Mist from a wet cutting chamber leaves through a hose behind the chamber's rear wall, and this part connects the two. The wall is 1.5 mm stainless 304 sheet, and its round hole will be cut to match the part's bore. Measured from the wall's rear face, the ribbed rubber hose, of 48 mm bore, begins at 8.5 mm, and its 9 mm wide worm-drive clip begins at 16.5 mm. The air carries water and silicon dust at 2.5 m³/min under slight suction; the joint must not drip into the machine behind. Production is 150 a year.

This is a short piece of tube, so I saw it from stainless 304 stock and tumble off the burrs. It is welded to the wall and then passivated; a screwed flange would add a gasket that could drip.

The outside is 48.3 mm, the size of 1½ inch pipe, which the 48 mm rubber hose grips with a slight stretch. The wall is 1.5 mm, equal to the sheet, so both sides of the weld heat alike. That leaves a 45.3 mm bore, flush with the hole, with no step to hold slurry. Air passes at 0.0417 m³/s ÷ 0.00161 m² = 26 m/s.

The clip ends 25.5 mm from the wall. A length of 35 mm puts solid tube under its full width and 9.5 mm beyond, so the hose can't slip off the end as the clip tightens.

CAD program (OpenSCAD, mm):

```openscad
// Duct stub.

$fn = 96;

SHEET = 1.5;
DUCT_D = 48.3;
LENGTH = 35;

eps = 0.01;

module sleeve(bore, d, span) {
    translate([0, 0, span[0]])
        difference() {
            cylinder(d = d, h = span[1] - span[0]);
            translate([0, 0, -eps])
                cylinder(d = bore, h = span[1] - span[0] + 2 * eps);
        }
}

sleeve(DUCT_D - 2 * SHEET, DUCT_D, [0, LENGTH]);
```
